A mobile robot has a floating bumper all round, and this block closes the gap in the middle of each end. Measure from the chassis's end wall outward, from the floor up, and from the middle sideways. The neighbouring corner pieces end at 108 to each side, reach 96 out and stand from 25 to 104 up. The bumper moves inward by up to 26 mm and must not touch the wall before that. Steel ties join block and corners, with two M6 screws in each end face of the block, 37 out, at 34 and 48 up. A light bar snaps into the front at 55 up: its face is 190 × 20 mm, its opening 186 × 16, and its four hooks grip a 2.8 mm wall at 80 to each side. Its cable leaves backward at 51 up, into a grommet in the middle of the wall, which is 17 mm across and stands 2 mm out. People may press with 200 N, between 0 and 40 °C; 400 blocks are needed a year.

The block should be light, tough and closed, at a volume too small for an injection mould. It is rotomoulded in HDPE with a 3.5 mm wall, and its edges are rounded to match.

It is 212 mm long, which leaves 2 mm to each corner piece. Its back is 26 mm from the chassis wall, the full travel. It stands from 25 to 104 mm high, and a rib pushes its front out to 80 mm. The flat of that rib is about 33 mm high and takes the light bar; its sloping flanks stiffen the hollow front.

Rotomoulding doesn't hold a wall exactly. So the window is routed afterwards, and the wall is thinned to 2.8 mm from behind under each hook. A 20 mm hole in the back lets the cable out, and takes in the wall's grommet at full travel.

The soft plastic would not hold threads. Each end face therefore has two 9 mm holes for M6 rivet nuts, drilled in a jig.

The model, in FreeCAD:

```python
"""Bumper end block, as it stands at the front. x runs sideways and y outward from the robot's middle, z up from the floor; the end wall's outer face is y = 604."""

import FreeCAD as App
import Part
from FreeCAD import Vector

SIDES = (-1, 1)
RIVET_HOLE = 9
BUMPER_LOW = 25
BUMPER_TOP = 104
END_NOTCH = 108
BUMPER_GAP = 2
END_BLOCK_WALL = 666
END_BLOCK_RIB = 684
BUMPER_WALL = 3.5
END_TRAVEL = 26
MOUNTS = [(481, 430), (225, 641)]  # x and y of a corner piece's two rubber mounts; the block's ties stand in line with the second, at y = 641
TIE_SCREW_Z = (34, 48)
LEAD_HOLE = 20
LAMP_Z = 55
LAMP_HEIGHT = 20
BAR_WIDTH = 190
LENS_LAP = 2
HOOK_SEAT, HOOK_SEAT_D, HOOK_SEAT_REACH = 2.8, 12, 2  # the wall is routed to one thickness under each barb
BAR_HOOK = 80
LAMP_PLUG_Y = -4
CORE_Y = 604
BUMPER_IN_Y = CORE_Y + END_TRAVEL
END_BLOCK_END = END_NOTCH - BUMPER_GAP


def prism(profile, reach):
    """A profile in the YZ plane, extruded by reach to both sides."""
    return profile.translated(Vector(-reach, 0, 0)).extrude(Vector(2 * reach, 0, 0))


def softened(profile, reach):
    """The body with its outside edges rounded to the thickness of the wall."""
    core = prism(profile.makeOffset2D(-BUMPER_WALL, join=2), reach - BUMPER_WALL)
    return core.Solids[0].makeOffsetShape(BUMPER_WALL, 1e-4, inter=True, join=0)


def hollowed(profile, reach):
    cavity = prism(profile.makeOffset2D(-BUMPER_WALL, join=0), reach - BUMPER_WALL)
    return softened(profile, reach).cut(cavity)


def lamp_window(width, depth):
    length, height = width - 2 * LENS_LAP, LAMP_HEIGHT - 2 * LENS_LAP
    box = Part.makeBox(length, height, depth, Vector(-length / 2, -height / 2, -depth))
    return box.makeFillet(3, [e for e in box.Edges if e.BoundBox.ZLength > depth / 2])


def hook_seats():
    """The middles of the cutter at the seats of a lens's hooks."""
    y = LAMP_HEIGHT / 2 - LENS_LAP + HOOK_SEAT_REACH - HOOK_SEAT_D / 2
    return [(sx * BAR_HOOK, sy * y) for sx in SIDES for sy in SIDES]


def lamp_opening(width):
    """What is routed from a wall whose face is z = 0."""
    seats = [Part.makeCylinder(HOOK_SEAT_D / 2, 2, Vector(x, y, -HOOK_SEAT - 2)) for x, y in hook_seats()]
    return lamp_window(width, BUMPER_WALL + 1).multiFuse(seats)


def end_block_profile():
    back, wall, rib = BUMPER_IN_Y, END_BLOCK_WALL, END_BLOCK_RIB
    points = [(back, BUMPER_LOW), (wall, BUMPER_LOW), (rib, 37), (rib, 73), (wall, 89), (wall, BUMPER_TOP), (back, BUMPER_TOP)]
    return Part.Face(Part.makePolygon([Vector(0, y, z) for y, z in points + points[:1]]))


block = hollowed(end_block_profile(), END_BLOCK_END)

facing_out = App.Placement(Vector(0, END_BLOCK_RIB, LAMP_Z), App.Rotation(Vector(1, 0, 0), -90))
block = block.cut(lamp_opening(BAR_WIDTH).transformed(facing_out.toMatrix()))

for s in SIDES:
    for z in TIE_SCREW_Z:
        block = block.cut(Part.makeCylinder(RIVET_HOLE / 2, BUMPER_WALL + 1, Vector(s * END_BLOCK_END, MOUNTS[1][1], z), Vector(-s, 0, 0)))

block = block.cut(Part.makeCylinder(LEAD_HOLE / 2, BUMPER_WALL + 1, Vector(0, BUMPER_IN_Y, LAMP_Z + LAMP_PLUG_Y), Vector(0, 1, 0)))

result = block
Part.show(result)
```
